Lower half of a blower's scroll; it also carries the motor. Datum: the wheel's axis and the blower's underside, mm.

The wheel turns anticlockwise from above at 5,500 rpm. Its underside is at 3.6; its radius is 44, and 47 above height 25.5. Air leaves forward, left of the axis. Room: x -69 to 58, y -61.7 to 64. A lid closes it from above.

Screws from the tray, 3 mm, enter 7 deep at (-42, 55.5), (50.5, -33) and three points on radius 21 at 90°, 210° and 330°. Standoffs of 5.4 pass at (-52.5, 47.5) and (51.5, 40). In front, the outlet slides onto the faceplate's flange, which is 1 mm thick, has its top at 0 and ends at y -47.5; it bends up to the face with an inner radius of 1. The tails of its rivets stand at (-56, -53.5), (7, -53.5) and (45, -53.5).

A 12 mm brass bearing tube starts at 2.6, with a shaft clip fitted beneath it. The circuit board rests at 4.6, with 6.8 notches at the three inner screws. The stator rests at 10.5, round the tube. Four leads, up to 2.1 thick, leave underneath at 148°, with 1 mm free below. V-0 plastic, no side actions, 50,000 a year.

PBT-GF30 V0 is stiff when warm and can be moulded straight round the bearing tube, which fixes the tube without a joint to assemble. Everything draws along the axis, and the outer walls have 1° of draft.

The outer wall is three quarter circles, each 5.5 mm larger in radius than the last, so the duct widens from tongue to outlet. It is about 2 mm thick and ends at 13 mm in a step that locates the lid. Three barbs outside catch the lid's loops.

The floor is 2.4 mm because the motor hangs on it. Three bosses at 21 mm radius tie it to the tray, and they also set the board's angle through its notches. The standoffs pass through lugs with 0.4 mm of play.

Beneath, a 20 mm well gives room to slide the clip on. The leads lie in a groove 1.4 mm deep, gripped by two combs; the thickest stands out 0.7 mm, inside the free 1 mm.

The part in CadQuery (millimetres):

```python
"""Scroll base."""

import math

import cadquery as cq


def polar(r, angle):
    return r * math.cos(math.radians(angle)), r * math.sin(math.radians(angle))


SHEET = 1
FLANGE_END = 15.5
AXIS_X, AXIS_Y = 5.5, 63
RIVET_D = 3.2
RIVET_X = (12.5, 50.5)
RIVET_EDGE = 6
FLOOR_RIVETS = [(x, FLANGE_END - RIVET_EDGE) for x in (-RIVET_X[1], *RIVET_X)]
POSTS = [(-47, 110.5), (57, 103)]
POST_D = 5.4
RIM_MOUNTS = [(-36.5, 118.5), (56, 30)]
HUB_MOUNTS, HUB_MOUNT_R, HUB_MOUNT_ANGLE = 3, 21, 90  # these tie the floor under the motor to the tray
HUB_BOSSES = [polar(HUB_MOUNT_R, HUB_MOUNT_ANGLE + k * 360 / HUB_MOUNTS) for k in range(HUB_MOUNTS)]
SEAM = 13
WALL = 2
FLOOR = 2.4
DRAFT = 1
ROOT_R = 0.5
SEAM_INSET = SEAM * math.tan(math.radians(DRAFT))
LAP_INSET = 1.15
LAP_H = 1.2
SCROLL_R, SCROLL_STEP, TONGUE_R = 53.25, 5.5, 1
SCROLL_LEFT = -SCROLL_R - 2.5 * SCROLL_STEP
OUTLET_X = -1
OUTLET_Y = SHEET + 0.3 - AXIS_Y
LUGS, BOSSES = ([(x - AXIS_X, y - AXIS_Y) for x, y in places] for places in (POSTS, RIM_MOUNTS))
LUG_D, LUG_BORE = 9.5, POST_D + 0.8
MOUNT_D, MOUNT_H, MOUNT_PILOT = 6.4, 8, 2.5
RAMP_L, RAMP_H = 3, 0.8
FOOT_L, FOOT_W, FOOT_R = 34, 15, 3.5
LATCH_ANGLES = (-45, 70, 162)
LATCH_W = 4
LATCH_Z = 3.5
BARB, BARB_LAND, BARB_H = 0.5, 0.6, 5
KEY_Y = -43
KEY_L = 10
KEY_H = 2
GUIDE_Y, GUIDE_L = 26, 6
LEAD_ANGLE, LEAD_R, GROOVE_W, GROOVE_DEPTH = 148, 20, 11, 1.4
COMB_R, COMB_L, COMB_GRIP = (32, 55), 3, 0.15
POWER_LEAD, SIGNAL_LEAD = (2.1, 1.7), (1.4, 0.9)  # 16 and 24 AWG: over the insulation, and the hole in the board
LEADS = [  # colour, size, lane in the groove, column and row in the plug
    ("black", POWER_LEAD, -3.9, (-1, 1)), ("yellow", SIGNAL_LEAD, -1.2, (1, 1)), ("blue", SIGNAL_LEAD, 1.2, (1, -1)), ("red", POWER_LEAD, 3.9, (-1, -1))]
BEARING_Z = (2.6, 11.5)
BOSS_Z = 19.5
KNOCK_GAP = 0.4  # under a knock, the rotor's boss lands on the tube
TUBE_D = 12
TUBE_TOP = BOSS_Z - KNOCK_GAP
TUBE_CHAMFER = 0.3
TUBE_GROOVE_Z, TUBE_GROOVE_W, TUBE_GROOVE_D = 7, 2, 11
WELL_D = 20
BOARD_Z = BEARING_Z[0] + WALL
STACK_Z = 10.5
UP = (True, True, False)


def turned(points):
    """A round solid from its outline in (r, z)."""
    return cq.Workplane("XZ").polyline(points).close().revolve(360, (0, 0, 0), (0, 1, 0))


def scroll_arcs():
    """Centre, radius and starting angle of the three quarter circles by which the scroll widens from its tongue."""
    c = SCROLL_STEP / 2
    return [(centre, SCROLL_R + k * SCROLL_STEP, 90 * (k - 1)) for k, centre in enumerate([(c, c), (-c, c), (-c, -c)])]


def scroll_outline(inset, front=OUTLET_Y, z=0):
    def on_arc(centre, r, angle):
        x, y = polar(r - inset, angle)
        return centre[0] + x, centre[1] + y

    arcs = scroll_arcs()
    first = last = on_arc(*arcs[0])
    outline = cq.Workplane("XY", origin=(0, 0, z)).moveTo(*first)
    for centre, r, start in arcs:
        last = on_arc(centre, r, start + 90)
        outline = outline.threePointArc(on_arc(centre, r, start + 45), last)
    x, tongue = OUTLET_X - inset, TONGUE_R + inset
    return (
        outline.lineTo(last[0], front)
        .lineTo(x, front)
        .lineTo(x, first[1] - tongue)
        .tangentArcPoint((x + tongue, first[1]), relative=False)
        .close()
    )


def latch_places():
    """On the scroll's outer wall, with x pointing outward."""
    return [
        cq.Location((*centre, 0), (0, 0, 1), angle) * cq.Location((r, 0, 0))
        for angle in LATCH_ANGLES
        for centre, r, start in scroll_arcs()
        if start <= angle < start + 90
    ]


def columns(places, diameter, height):
    """Each is tied to the scroll by a rib. The standoffs pass through the lugs, and the blower's screws bite in the bosses."""
    tied = cq.Workplane("XY").pushPoints(places).circle(diameter / 2).extrude(height, taper=DRAFT)
    for x, y in places:
        k = 1 - LUG_D / 2 / math.hypot(x, y)
        rib = (
            cq.Workplane("XY", origin=(x * k, y * k, 0))
            .slot2D(LUG_D + WALL, WALL, math.degrees(math.atan2(y, x)))
            .extrude(height, taper=DRAFT)
        )
        tied = tied.union(rib)
    return tied


def barb():
    lean = 0.15
    return (
        cq.Workplane("XZ")
        .polyline([(-WALL / 2, 0), (0, 0), (lean, LATCH_Z), (lean + BARB, LATCH_Z), (lean + BARB, LATCH_Z + BARB_LAND), (-WALL / 2, LATCH_Z + BARB_H)])
        .close()
        .extrude(LATCH_W / 2, both=True)
    )


def fence():
    """In front of the leads."""
    length = GUIDE_L + 2 * WALL
    return (
        cq.Workplane("XY", origin=(SCROLL_LEFT, GUIDE_Y, 0))
        .polyline([(0, 0), (length, 0), (length, WALL), (WALL, WALL), (WALL, GUIDE_L), (0, GUIDE_L)])
        .close()
        .extrude(SEAM, taper=DRAFT)
    )


def lead_way():
    """The groove under the scroll, with two combs that grip the leads, and the window that they rise through to the board."""
    way = cq.Workplane("XY", origin=(LEAD_R, 0, 0)).box(SCROLL_R, GROOVE_W, GROOVE_DEPTH, centered=(False, True, False))
    way = way.union(cq.Workplane("XY", origin=(LEAD_R, 0, 0)).box(GROOVE_W / 2, GROOVE_W, FLOOR, centered=UP))
    for r in COMB_R:
        way = way.cut(cq.Workplane("XY", origin=(r, 0, 0)).box(COMB_L, GROOVE_W, GROOVE_DEPTH, centered=UP))
        for _, (d, _), lane, _ in LEADS:
            way = way.union(cq.Workplane("XY", origin=(r, lane, 0)).box(COMB_L, d - COMB_GRIP, GROOVE_DEPTH, centered=UP))
    return way.rotate((0, 0, 0), (0, 0, 1), LEAD_ANGLE)


def ramp():
    """The outlet rides up it onto the faceplate's flange, and rests there"""
    return (
        cq.Workplane("YZ")
        .polyline([(OUTLET_Y - RAMP_L, 0), (OUTLET_Y + RAMP_L, 0), (OUTLET_Y - RAMP_L, 2 * RAMP_H)])
        .close()
        .extrude(WALL - SCROLL_LEFT, both=True)
    )


def clip_well():
    """Room under the tube to slide the shaft's clip on."""
    return turned([(0, 0), (WELL_D / 2, 0), (WELL_D / 2 - 0.2, BEARING_Z[0]), (0, BEARING_Z[0])])


def tube_outside():
    """A groove and a knurl lock the tube in the scroll base, which is moulded round it. The knurl is drawn plain"""
    groove = (
        cq.Workplane("XY", origin=(0, 0, TUBE_GROOVE_Z))
        .circle(TUBE_D)
        .circle(TUBE_GROOVE_D / 2)
        .extrude(TUBE_GROOVE_W)
    )
    return (
        cq.Workplane("XY", origin=(0, 0, BEARING_Z[0]))
        .circle(TUBE_D / 2)
        .extrude(TUBE_TOP - BEARING_Z[0])
        .faces(">Z")
        .chamfer(TUBE_CHAMFER)
        .cut(groove)
    )


seat_r, boss_r, rise = WELL_D / 2 + WALL, TUBE_D / 2 + WALL, math.tan(math.radians(DRAFT))

base = scroll_outline(0).extrude(SEAM, taper=DRAFT)
base = base.union(columns(LUGS, LUG_D, SEAM)).union(columns(BOSSES, MOUNT_D, MOUNT_H))

# foot in the rear corner
foot = (
    cq.Workplane("XY", origin=(SCROLL_LEFT + FOOT_L / 2, LUGS[0][1] + FOOT_W / 2, 0))
    .placeSketch(cq.Sketch().rect(FOOT_L, FOOT_W).vertices().fillet(FOOT_R))
    .extrude(WALL, taper=DRAFT)
)
base = base.union(foot).union(fence())

# the room widens upward by the draft
room = cq.Solid.makeLoft(
    [
        scroll_outline(WALL + SEAM_INSET, OUTLET_Y - WALL, FLOOR).val(),
        scroll_outline(WALL, OUTLET_Y - WALL - SEAM_INSET, FLOOR + SEAM).val(),
    ],
    True,
)
base = base.cut(cq.Workplane(obj=room).faces("<Z").edges().fillet(ROOT_R))
base = base.cut(scroll_outline(LAP_INSET, OUTLET_Y - WALL, SEAM).extrude(-LAP_H))

for place in latch_places():
    base = base.union(cq.Workplane(obj=barb().val().moved(place)))

key = cq.Workplane("XY", origin=(SCROLL_LEFT + WALL / 2, KEY_Y, SEAM - KEY_H)).box(2 * WALL, KEY_L, KEY_H, centered=UP)
base = base.cut(key)

base = base.union(
    turned([(0, 0), (seat_r, 0), (seat_r - BOARD_Z * rise, BOARD_Z), (boss_r + STACK_Z * rise, BOARD_Z), (boss_r, STACK_Z), (0, STACK_Z)])
)
# they also set the angle of the board and the stator
base = base.union(cq.Workplane("XY").pushPoints(HUB_BOSSES).circle(MOUNT_D / 2).extrude(MOUNT_H, taper=DRAFT))

base = base.cut(clip_well()).cut(tube_outside())
base = base.cut(lead_way()).cut(ramp())

for places, bore, height in ((LUGS, LUG_BORE, SEAM), (BOSSES + HUB_BOSSES, MOUNT_PILOT, MOUNT_H)):
    for x, y in places:
        hole = cq.Solid.makeCone(bore / 2, bore / 2 + height * rise / 2, height, cq.Vector(x, y, 0))
        base = base.cut(cq.Workplane(obj=hole))

# clears a rivet's tail
rivet_x, rivet_y = FLOOR_RIVETS[0]
base = base.cut(cq.Workplane("XY", origin=(rivet_x - AXIS_X, rivet_y - AXIS_Y, 0)).circle(RIVET_D).extrude(FLOOR))

result = base
```
